Four of these carry the sliding legs of a shuffling toy, so 400,000 are needed a year.

- Each lies in two plastic lugs, centred 22 mm apart and about 2.9 mm thick. The front lug's hole is 3.61 mm, the rear one's 3.65 mm.
- A plastic leg carrier, 10.4 mm long with a 3.65 mm hole, slides between the lugs by 4 mm each way, 90 times a minute.
- The rod is pushed in from the front and must hold by itself until the toy's shell closes. A rib of the shell then stands 1.5 mm in front of the front lug.
- It must not pass through the lugs, nor stand out behind the rear one.
- Worst load: a bending moment of about 1.7 N m, when a child pulls the foot at the end of its travel.
- Greased, indoors.

Bending sets the diameter. At 3.5 mm the section modulus is 4.21 mm³, so 1.7 N m gives about 400 MPa. That is near the limit of drawn C10C, and a slight set is possible; it has to be tested. A 3 mm rod would see 640 MPa.

The shape is a pin with a head, made at 400,000 a year, so it is cold headed from wire with almost no waste. The head is 5.5 mm across and 1.1 mm high: it stops on the front lug and leaves 0.4 mm to the shell's rib, which then traps it.

Under the head a 2.4 mm length is knurled to 3.65 mm. It grips the 3.61 mm hole of the front lug, while the plain 3.5 mm shank passes freely through carrier and rear lug. The rod is 24.9 mm long under its head and ends flush with the rear lug. A 0.3 mm chamfer leads it in.

The part in CadQuery (millimetres):

```python
"""Guide rod. Knurled under its head, which bears on z = 0."""

import cadquery as cq

LUG_Y = 11
LUG_T = 3
GUIDE_D = 3.5
GUIDE_KNURL = 3.65
GUIDE_HEAD = (5.5, 1.1)
GUIDE_END = LUG_Y + LUG_T / 2 - 0.05


def guide_rod_profile():
    r, knurl, head, high, end = GUIDE_D / 2, GUIDE_KNURL / 2, GUIDE_HEAD[0] / 2, GUIDE_HEAD[1], 2 * GUIDE_END
    return [(0, -high), (head - 0.2, -high), (head, 0.2 - high), (head, 0), (knurl, 0), (knurl, LUG_T - 0.6), (r, LUG_T - 0.3), (r, end - 0.3), (r - 0.3, end), (0, end)]


points = guide_rod_profile()

result = cq.Workplane("XZ").polyline(points).close().revolve(360, (0, 0, 0), (0, 1, 0))
```
